- Closes a micro servo's gearbox and mounts the servo in its tray; dust outside, grease inside.
- Datum: case centre, seam z = 0, in mm. Outline 29 x 13.5. The shell below has a lip 1.05 inside that outline.
- Output, x -8.6: upper bush Ø7.4 x 1.6, underside z 8.9; wheel Ø9.4 below it. The horn seats at z 11.15.
- Gear pins: Ø1.2 at x -2.6 up to z 10.1; Ø1 at x 2.95 up to 7.3 and at x 8.65 up to 5.75. Gear tops: z 8.75, 5.55, 3.75, with 0.15 float. Wheels Ø9.25, 9.55, 8.65, tops z 5.35, 3.5, 2.35.
- The middle pin pushes with about 80 N. Axes within 0.02, which our shop holds only by machining.
- 1.6 screws from below at (±12.9, ±5.15), up to z 4.8.
- Tray grommets at seam level, 35.3 pitch: neck 4, flange 6, pushed in from the ends.
- 60,000 yearly.

The shell is moulded in PA6-GF30 and parted in the seam. Its bush seat and three pin holes are then drilled and reamed in one jig, which gives the 0.02 mm.

The roof follows the gears. It is a low arc over the far end, with a raised block over the output wheel and a collar round the bush. Over the pin at x 2.95 the arc would leave only 0.2 mm above the drilled hole, so a flat pad at z 8.7 makes that 1 mm. The middle pin ends in a small pip for the same reason. It bears on 0.95 mm there, about 70 MPa at the 80 N peak.

The ears are 2.1 mm thick, with gussets flush with the sides. Their 4 mm holes open to the tips through 2.7 mm slots, which hold the grommets. Shallow scallops in the end walls clear the 6 mm flanges.

The screws form their threads in 1.35 mm pilots, 5.3 mm deep.

The part in CadQuery (millimetres):

```python
"""Top shell."""

from math import cos, radians, sin, tan
import cadquery as cq

LENGTH, WIDTH, HEIGHT, CORNER_R = 29.0, 13.5, 30.4, 0.8
COVER_H, MIDDLE_H = 6.7, 12.6
DRAFT = 0.5
WALL = 1.0
ROOM_R = 0.4
FLOOR_R = 0.28
SCREW_D = 1.6
SCREW_X, SCREW_Y = 12.9, 5.15
SCREW_BOSS_R = 1.7
PILOT_D = 1.35
PILOT_DEPTH = 5.3
SCREWS = [(sx * SCREW_X, sy * SCREW_Y) for sx in (-1, 1) for sy in (-1, 1)]
EAR_SPAN, EAR_PITCH, EAR_T, EAR_R, EAR_HOLE_D, EAR_SLOT, SLOT_R = 39.8, 35.3, 2.1, 2.0, 4.0, 2.7, 0.3
GUSSET_L, GUSSET_H, GUSSET_T = 1.9, 2.3, 0.8
SCALLOP_R, SCALLOP_DEPTH = 4.0, 0.4
SHOULDER_H, KNEE, CROWN, TAIL_H = 6.1, (-10.3, 8.7), (2.7, 7.9), 6.8  # the roof's side view
ROOF_R, EDGE_R, BLEND_R, EAR_ROOT_R = 0.5, 0.15, 0.1, 0.25
BLOCK_W, BLOCK_H, BLOCK_END, BLOCK_SLOPE, BLOCK_R = 11.7, 10.1, -3.6, 30, 0.6
TOP_H = HEIGHT - COVER_H - MIDDLE_H
COLLAR_D, COLLAR_BORE = 8.8, 6.3
DRUM_D, PIP_D, DIMPLE_D, DIMPLE_DEPTH = 7.2, 2.7, 1.0, 0.1
PAD_W, PAD_H, PAD_END, PAD_SLOPE, PAD_R = 9.8, 8.7, 7.6, 30, 0.3

FAST_MODULE = 0.3  # they would be finer, but this is the smallest hob
FIRST_CENTRES = FAST_MODULE * (7 + 31) / 2
SECOND_CENTRES = FAST_MODULE * (7 + 30) / 2
OUTPUT_CENTRES = 0.4 * (8 + 22) / 2
OUTPUT_X = -8.6
THIRD_X = OUTPUT_X + OUTPUT_CENTRES
SECOND_X = THIRD_X + SECOND_CENTRES
FIRST_X = SECOND_X + FIRST_CENTRES
END_FLOAT, GEAR_FLOAT, GEAR_GAP, FACE_GAP, BREAK, LEAD_IN = 0.1, 0.15, 0.15, 0.2, 0.1, 0.3
MIDDLE_PIN_D = 1.2
MIDDLE_PIN_L = 10.25
MIDDLE_SEAT_L = 2.7
FAR_PIN_D, FAR_PIN_L, FAR_SEAT_L, PIN_BOSS_D = 1.0, 6.0, 1.6, 2.6  # under the first and the second gear
HOOD_FLOOR = 0.2
FIRST_FACE, SECOND_FACE, THIRD_FACE, OUTPUT_FACE = 2.2, 0.7, 1.5, 3.0
FIRST_SEAT_L, SECOND_SEAT_L, THIRD_SEAT_L = 1.0, SECOND_FACE + BREAK, THIRD_FACE
FIRST_L, SECOND_L, THIRD_L = 2.4, 2.85, 4.9  # the pinions
HOOD_ROOM_H = 1.1
FIRST_Z = GEAR_GAP + FIRST_FACE - FIRST_SEAT_L  # where each gear stands
SECOND_Z = HOOD_ROOM_H + FAR_SEAT_L
THIRD_Z = SECOND_Z + SECOND_SEAT_L + GEAR_FLOAT + FACE_GAP
OUTPUT_Z = THIRD_Z + THIRD_SEAT_L + GEAR_FLOAT + FACE_GAP
MIDDLE_BOSS_H = SECOND_Z - GEAR_GAP


class Axle:
    def __init__(self, x, d, length, foot_z, roof_z, lead_in=0.25):
        self.x = x
        self.d = d
        self.length = length
        self.foot_z = foot_z  # its lower end
        self.roof_z = roof_z  # the top shell's boss over its gear
        self.lead_in = lead_in  # of its seat in that boss


FIRST_AXLE = Axle(FIRST_X, FAR_PIN_D, FAR_PIN_L, FIRST_Z - FAR_SEAT_L, FIRST_Z + FIRST_L + GEAR_FLOAT)
SECOND_AXLE = Axle(SECOND_X, FAR_PIN_D, FAR_PIN_L, HOOD_ROOM_H + HOOD_FLOOR, SECOND_Z + SECOND_L + GEAR_FLOAT)
THIRD_AXLE = Axle(THIRD_X, MIDDLE_PIN_D, MIDDLE_PIN_L, MIDDLE_BOSS_H - MIDDLE_SEAT_L, THIRD_Z + THIRD_L + GEAR_FLOAT, lead_in=BREAK)
AXLES = (FIRST_AXLE, SECOND_AXLE, THIRD_AXLE)
THRUST_H = 0.1
BUSH_D = 7.4
BUSH_L = 1.6
BUSH_Z = OUTPUT_Z + OUTPUT_FACE + THRUST_H + END_FLOAT
CORED_FROM = 2.0


class Seat:
    """A hole along Z that is drilled and reamed in a jig. way: 1 up, -1 down."""

    def __init__(self, x, z, way, drill, d, depth, mouth):
        self.x = x
        self.z = z
        self.way = way
        self.drill = drill
        self.d = d
        self.depth = depth
        self.mouth = mouth


BUSH_SEAT = Seat(OUTPUT_X, BUSH_Z, 1, BUSH_D - 0.4, BUSH_D, BUSH_L, BUSH_D + 2 * LEAD_IN)
ROOF_SEATS = [BUSH_SEAT, *(Seat(a.x, a.roof_z, 1, a.d - 0.1, a.d, a.foot_z + a.length + END_FLOAT - a.roof_z, a.d + 2 * a.lead_in) for a in AXLES)]
DRILL_POINT = 0.3  # of the diameter


def drafted(sketch, wide_z, narrow_z):
    """A prism with draft: the sketch is its wide end."""
    solid = cq.Workplane("XY").placeSketch(sketch).extrude(abs(narrow_z - wide_z), taper=DRAFT)
    if narrow_z < wide_z:
        solid = solid.mirror("XY")
    return solid.translate((0, 0, wide_z))


def disc(x, d):
    return cq.Sketch().push([(x, 0)]).circle(d / 2).reset()


def oblong(x0, x1, y0, y1, r=0.0):
    sketch = cq.Sketch().push([((x0 + x1) / 2, (y0 + y1) / 2)]).rect(x1 - x0, y1 - y0).reset()
    return sketch.vertices().fillet(r).reset() if r else sketch


def footprint(inset=0.0):
    """The case's plan."""
    return oblong(inset - LENGTH / 2, LENGTH / 2 - inset, inset - WIDTH / 2, WIDTH / 2 - inset, max(CORNER_R - inset, ROOM_R))


def room_plan(wall, more=0.0):
    """The plan inside the walls and the four screw bosses, smaller by `more` all round."""
    r = SCREW_BOSS_R + more
    return (
        cq.Sketch()
        .rect(LENGTH - 2 * (wall + more), WIDTH - 2 * (wall + more))
        .rarray(LENGTH, WIDTH, 2, 2)
        .rect(LENGTH - 2 * (SCREW_X - r), WIDTH - 2 * (SCREW_Y - r), mode="s")
        .reset()
        .vertices("not(<X or >X or <Y or >Y)")
        .fillet(r)
        .reset()
        .vertices("<X or >X or <Y or >Y")
        .fillet(ROOM_R - more)
        .reset()
    )


def drafted_room(wall, height):
    lean = height * tan(radians(DRAFT))
    return (
        cq.Workplane("XY")
        .placeSketch(room_plan(wall), room_plan(wall, lean).moved(cq.Location((0, 0, height))))
        .loft(ruled=True)
    )


def across(points):
    """A side view, extruded through the whole case."""
    return cq.Workplane("XZ", origin=(0, WIDTH, 0)).polyline(points).close().extrude(2 * WIDTH)


def under_roof(drop=0.0):
    """The top shell from the side: a sloping shoulder, then a shallow arc."""
    knee, crown = (KNEE[0], KNEE[1] - drop), (CROWN[0], CROWN[1] - drop)
    tail, shoulder = (LENGTH / 2, TAIL_H - drop), (-LENGTH / 2, SHOULDER_H - drop)
    return (
        cq.Workplane("XZ", origin=(0, WIDTH, 0))
        .moveTo(*knee)
        .threePointArc(crown, tail)
        .lineTo(LENGTH / 2, 0)
        .lineTo(-LENGTH / 2, 0)
        .lineTo(*shoulder)
        .close()
        .extrude(2 * WIDTH)
        .edges("|Y")
        .edges(">Z")
        .fillet(2 * WALL)
    )


def ramp(end, height, slope):
    """A raised block from the side, with a sloping end."""
    return across([(-LENGTH, 0), (end + height * tan(radians(slope)), 0), (end, height), (-LENGTH, height)])


def scallops():
    """The two shallow hollows that leave room for the mounting screws."""
    x = LENGTH / 2 - SCALLOP_DEPTH + SCALLOP_R
    return [drafted(disc(side * x, 2 * (SCALLOP_R + TOP_H * tan(radians(DRAFT)))), TOP_H, EAR_T) for side in (-1, 1)]


def rim_of(faces):
    """The edges round a patch of faces."""
    edges = [edge for face in faces for edge in face.Edges()]
    return [edge for edge in edges if sum(edge.isSame(other) for other in edges) == 1]


def looking_up(part, above):
    return part.faces().filter(lambda f: f.normalAt().z > 0.3 and f.Center().z > above).vals()


def top_body():
    body = drafted(footprint(), 0, TOP_H).intersect(under_roof()).cut(scallops()[1])
    return body.newObject(rim_of(looking_up(body, EAR_T + 1))).fillet(ROOF_R)


def top_block():
    """The raised block over the output wheel."""
    block = (
        drafted(oblong(-LENGTH / 2, LENGTH / 2, -BLOCK_W / 2, BLOCK_W / 2, CORNER_R), 0, TOP_H)
        .intersect(ramp(BLOCK_END, BLOCK_H, BLOCK_SLOPE))
        .cut(scallops()[0])
        .faces(">Z")
        .edges(">X")
        .fillet(BLOCK_R)
    )
    rim = [e for e in rim_of(looking_up(block, EAR_T + 1)) if e.Center().z > 1]
    return block.newObject(rim).fillet(ROOF_R)


def label_pad():
    half_width = PAD_W / 2 + PAD_H * tan(radians(DRAFT))
    pad = (
        drafted(oblong(OUTPUT_X, LENGTH / 2, -half_width, half_width), 0, TOP_H)
        .intersect(ramp(PAD_END, PAD_H, PAD_SLOPE))
        .faces(">Z")
        .edges(">X")
        .fillet(ROOF_R)
    )
    rim = [e for e in rim_of(looking_up(pad, 1)) if e.Center().z > 1 and e.Center().x > OUTPUT_X + 1]
    return pad.newObject(rim).fillet(PAD_R)


def ears():
    """Both mounting ears with their gussets."""
    foot = LENGTH / 2 + GUSSET_L
    gussets = across([(-foot, EAR_T), (-foot, EAR_T / 2), (foot, EAR_T / 2), (foot, EAR_T), (LENGTH / 2 - GUSSET_L / 2, EAR_T + 1.5 * GUSSET_H), (GUSSET_L / 2 - LENGTH / 2, EAR_T + 1.5 * GUSSET_H)])
    plan = oblong(-EAR_SPAN / 2, EAR_SPAN / 2, -WIDTH / 2, WIDTH / 2, EAR_R)
    webs = (
        drafted(plan, 0, TOP_H)
        .intersect(gussets)
        .cut(drafted(oblong(-EAR_SPAN, EAR_SPAN, GUSSET_T - WIDTH / 2, WIDTH / 2 - GUSSET_T), TOP_H, 0))
    )
    hole = (
        cq.Workplane("XY")
        .moveTo(EAR_PITCH / 2, 0)
        .circle(EAR_HOLE_D / 2)
        .extrude(EAR_T)
        .union(cq.Workplane("XY").moveTo(EAR_SPAN / 2, 0).rect(EAR_SPAN - EAR_PITCH, EAR_SLOT).extrude(EAR_T))
    )
    return (
        drafted(plan, 0, EAR_T)
        .cut(hole)
        .cut(hole.rotate((0, 0, 0), (0, 0, 1), 180))
        .edges()
        .filter(lambda e: abs(abs(e.Center().y) - EAR_SLOT / 2) < 0.01 and abs(e.Center().z - EAR_T / 2) < 0.01)
        .fillet(SLOT_R)
        .faces(">Z")
        .edges()
        .fillet(EDGE_R)
        .union(webs)
    )


def ear_roots():
    """The blends between the ears and the end walls, from gusset to gusset."""
    walls = drafted(footprint(), 0, SHOULDER_H)
    for scallop in scallops():
        walls = walls.cut(scallop)
    walls = walls.union(cq.Workplane("XY").placeSketch(footprint(-WALL)).extrude(EAR_T))
    ledge = walls.faces("|Z").filter(lambda f: abs(f.Center().z - EAR_T) < 0.01).val()
    return (
        walls.newObject(ledge.innerWires()[0].Edges())
        .fillet(EAR_ROOT_R)
        .intersect(
            cq.Workplane("XY", origin=(0, 0, EAR_T / 2))
            .box(LENGTH + WALL, WIDTH - GUSSET_T, EAR_T, centered=(True, True, False))
        )
    )


def round_boss(d, height):
    """A drafted boss, rounded at its rim and blended into what it stands on."""
    r, foot = d / 2, d / 2 + BLEND_R
    return (
        cq.Workplane("XZ")
        .moveTo(r, BLEND_R)
        .lineTo(r - height * tan(radians(DRAFT)), height)
        .lineTo(0, height)
        .lineTo(0, -BLEND_R)
        .lineTo(foot, -BLEND_R)
        .lineTo(foot, 0)
        .threePointArc((foot - BLEND_R * cos(radians(45)), BLEND_R - BLEND_R * sin(radians(45))), (r, BLEND_R))
        .close()
        .revolve(360, (0, 0, 0), (0, 1, 0))
        .faces(">Z")
        .edges()
        .fillet(EDGE_R)
    )


def about_seat(seat, outline):
    """outline: radius, and depth from the mouth."""
    return (
        cq.Workplane("XZ")
        .polyline([(radius, seat.way * depth) for radius, depth in outline])
        .close()
        .revolve(360, (0, 0, 0), (0, 1, 0))
        .translate((seat.x, 0, seat.z))
    )


def reamed(seat):
    """What drill and reamer take out."""
    return about_seat(seat, [(0, 0), (seat.d / 2, 0), (seat.d / 2, seat.depth), (seat.drill / 2, seat.depth), (0, seat.depth + DRILL_POINT * seat.drill)])


def cored(seat):
    """A seat as it leaves the mould: its lead-in, and a hole behind that if it is large."""
    r, mouth_r = seat.drill / 2, seat.mouth / 2
    if seat.d < CORED_FROM:
        return about_seat(seat, [(0, 0), (mouth_r, 0), (0, mouth_r)])
    return about_seat(seat, [(0, 0), (mouth_r, 0), (r, mouth_r - r), (r - seat.depth * tan(radians(DRAFT)), seat.depth), (0, seat.depth)])


def top_room():
    """The gearbox's room inside the top shell."""
    low = drafted_room(WALL, TOP_H).intersect(under_roof(WALL))
    room = (
        low.newObject(rim_of(looking_up(low, EAR_T)))
        .fillet(FLOOR_R)
        .union(drafted(disc(OUTPUT_X, 2 * (OUTPUT_X + LENGTH / 2 - WALL)), 0, BUSH_Z))
        .union(drafted(oblong(THIRD_X, PAD_END - WALL, WALL - PAD_W / 2, PAD_W / 2 - WALL, ROOM_R), 0, PAD_H - WALL))
        .union(drafted(disc(THIRD_X, DRUM_D - 2 * WALL), 0, THIRD_AXLE.roof_z))
    )
    for axle in (FIRST_AXLE, SECOND_AXLE):
        room = room.cut(drafted(disc(axle.x, PIN_BOSS_D), PAD_H, axle.roof_z))
    for seat in ROOF_SEATS:
        room = room.union(cored(seat))
    return room.union(cq.Workplane("XY", origin=(OUTPUT_X, 0, BUSH_Z)).circle(COLLAR_BORE / 2).extrude(TOP_H - BUSH_Z))


def top_moulding():
    shell = top_body().cut(scallops()[0]).union(top_block()).union(label_pad()).union(ears())
    for scallop in scallops():
        shell = shell.cut(scallop)
    shell = shell.union(ear_roots())
    for x, d, z0, z1 in ((THIRD_X, DRUM_D, PAD_H, BLOCK_H), (OUTPUT_X, COLLAR_D, BLOCK_H, TOP_H), (THIRD_X, PIP_D, BLOCK_H, TOP_H)):
        shell = shell.union(round_boss(d, z1 - z0).translate((x, 0, z0)))
    dimple = cq.Solid.makeCone(DIMPLE_D / 2 - DIMPLE_DEPTH, DIMPLE_D / 2, DIMPLE_DEPTH, cq.Vector(THIRD_X, 0, TOP_H - DIMPLE_DEPTH))
    lead_in = cq.Solid.makeCone(SCREW_D / 2 + BREAK, PILOT_D / 2, LEAD_IN)
    return (
        shell.cut(cq.Workplane(obj=dimple))
        .cut(top_room())
        .cut(cq.Workplane("XY").pushPoints(SCREWS).circle(PILOT_D / 2).extrude(PILOT_DEPTH))
        .cut(cq.Workplane("XY").pushPoints(SCREWS).eachpoint(lambda loc: lead_in.moved(loc)))
    )


def make_top_shell():
    shell = top_moulding()
    for seat in ROOF_SEATS:
        shell = shell.cut(reamed(seat))
    return shell


result = make_top_shell()
```
